- Keeps coolant out of the encoder compartment of a servo motor, to IP65, at up to 100 °C.
- Datum: motor axis, with y toward the connectors.
- It lies between two flat faces of one outline: a 94 mm disc with a tongue 40.6 mm wide, reaching y 49.7. One face has three open 7.5 mm bores at radius 37.5 mm, at 0°, 120° and 240°.
- A 66.4 mm pilot passes through it. The cover's hollow is 67 mm round, with an extension 35.8 mm wide up to y 41.4 and 24 mm wide up to y 45.2.
- Three M3 screws at radius 43 mm, at 30°, 150° and 270°, clamp with 6 kN in all. Round each, a 5.4 mm metal pad holds the faces 1.3 mm apart.
- The cover comes off for repairs.
- 20,000 a year.

The cover comes off again, so I want a soft seal that needs little force. Closed-cell silicone sponge, 2 mm thick, is squeezed by 35% to the 1.3 mm that the pads allow. At roughly 0.15 MPa this takes about 450 N of the screws' 6 kN. The pads carry the rest, metal to metal, and the screws stay tight.

The sheet is cut on a steel-rule die. Its opening is 67 mm round, 0.3 mm clear of the pilot, with a window 33.8 mm wide for the extension. That leaves 3.3 mm of sponge on each side of the tongue, the narrowest place. The three bores stay 5.6 mm inside its edge.

At each screw I cut a 6 mm slot, open to the outside, instead of a hole. It slips round the pad and leaves 6.5 mm of unbroken sponge between screw and compartment, so the screw holes lie outside the seal.

CAD program (CadQuery, mm):

```python
"""Cover gasket."""

import cadquery as cq

FRAME = 100
PAD_D = 94
SPONGE_T = 2
STOP_SLOT = 6
COVER_BORE = 67
COVER_PCD = 86
COVER_SCREW_ANGLE = 30
TURRET_W, TURRET_ROOM_W, TURRET_ROOM_Y = 40.6, 35.8, 45.2


def cover_outline(diameter, width, top):
    """A disc with a tongue toward +y."""
    tongue = (
        cq.Workplane("XY")
        .center(0, top / 2)
        .rect(width, top)
        .extrude(SPONGE_T)
        .edges("|Z")
        .fillet(1.5)
    )
    return cq.Workplane("XY").circle(diameter / 2).extrude(SPONGE_T).union(tongue)


slots = (
    cq.Workplane("XY")
    .polarArray(PAD_D / 2, COVER_SCREW_ANGLE, 360, 3)
    .slot2D(PAD_D - COVER_PCD + STOP_SLOT, STOP_SLOT)
    .extrude(SPONGE_T)
)

gasket = (
    cover_outline(PAD_D - 0.2, TURRET_W - 0.2, FRAME / 2 - 0.4)
    .cut(cover_outline(COVER_BORE, TURRET_ROOM_W - 2, TURRET_ROOM_Y))
    .cut(slots)
)

result = gasket
```
